In a mast gripper's arm, two side plates 31.75 mm thick stand 76.2 mm apart, each with a 50 mm hole. Between them turns the eye of a link or of a cylinder, about 74 mm wide, with hardened 50 mm bushes. The pin through all three carries up to 285 kN while the eye swings slowly. Counted from the middle of the gap, fixed walls pass 78 mm away on both sides, so nothing may reach further. The pin must not turn in the plates, has to bring grease to the middle of the eye from one end, and must come out for repair. 120 pins a year.

Length is what is short here. The plates end 69.85 mm from the middle and the walls are at 78, so there is no room for a head or a keeper plate. A circlip in a 47 mm groove at each end brings the pin to 75.9 mm, 2 mm inside the walls. The grease nipple sits in a recess 11 mm deep, below the end face.

In double shear the pin sees 285,000 / (2 × 1900) = 75 MPa. As a beam between the plates' centres it bends with about 5.1 kNm, or 410 MPa. That calls for quenched and tempered 42CrMo4, and I induction harden and grind the surface for the bushes.

One end is ground to 50.05 mm over the 24 mm before its groove and presses into its plate, so the pin stands still and wear stays in the bushes. The rest is 49.92 mm and slides in. A 9 mm drilling leads grease to a 5 mm hole at mid-length. The bending peaks there too, and the edge of such a hole more than doubles it, to over 820 MPa, where the core yields at about 650. So the pin must be pressed in with this hole facing square to the full load, where the bending stress is near zero.

The part in CadQuery (millimetres):

```python
"""Link pin."""

import math
import cadquery as cq

T32 = 31.75
T76 = 76.2
PLAY = 0.08
PRESS = 0.05
ARM_W = T76 + 2 * T32
LINK_PIN_D = 50
PIN_SEAT = 24
CLIP_GROOVE = 47
CLIP_SLOT = 2.15
CLIP_EDGE = 3.5
CLIP_PLAY = 0.4
GREASE_OVER = 6
GREASE_WAY = 9
GREASE_HOLE = 5
NIPPLE_DEPTH = 9
RECESS_D = 20
RECESS = 11

r, seat = (LINK_PIN_D - PLAY) / 2, (LINK_PIN_D + PRESS) / 2
a = ARM_W / 2 + CLIP_PLAY
tip = a + CLIP_SLOT + CLIP_EDGE

# The turned pin, with a clip groove near each end and the press seat at the top
pin = (
    cq.Workplane("XZ")
    .polyline([
        (0, -tip),
        (r, -tip),
        (r, -a - CLIP_SLOT),
        (CLIP_GROOVE / 2, -a - CLIP_SLOT),
        (CLIP_GROOVE / 2, -a),
        (r, -a),
        (r, a - PIN_SEAT - 1),
        (seat, a - PIN_SEAT),
        (seat, a),
        (CLIP_GROOVE / 2, a),
        (CLIP_GROOVE / 2, a + CLIP_SLOT),
        (r, a + CLIP_SLOT),
        (r, tip),
        (0, tip),
    ])
    .close()
    .revolve(360, (0, 0, 0), (0, 1, 0))
    .faces("<Z or >Z")
    .edges()
    .chamfer(1)
)

# M10 x 1 for a nipple in a recess at the lower end, and the grease way with its 140 degree drill point
drill_point = GREASE_WAY / 2 / math.tan(math.radians(70))
grease_way = (
    cq.Workplane("XZ", origin=(0, 0, -tip))
    .polyline([
        (0, 0),
        (RECESS_D / 2, 0),
        (RECESS_D / 2, RECESS),
        (5, RECESS),
        (5, RECESS + NIPPLE_DEPTH),
        (GREASE_WAY / 2, RECESS + NIPPLE_DEPTH),
        (GREASE_WAY / 2, tip + GREASE_OVER),
        (0, tip + GREASE_OVER + drill_point),
    ])
    .close()
    .revolve(360, (0, 0, 0), (0, 1, 0))
)

# The drilling that leads out toward +y at mid-length
grease_hole = cq.Workplane("XZ").circle(GREASE_HOLE / 2).extrude(-LINK_PIN_D)

result = pin.cut(grease_way).cut(grease_hole)
```
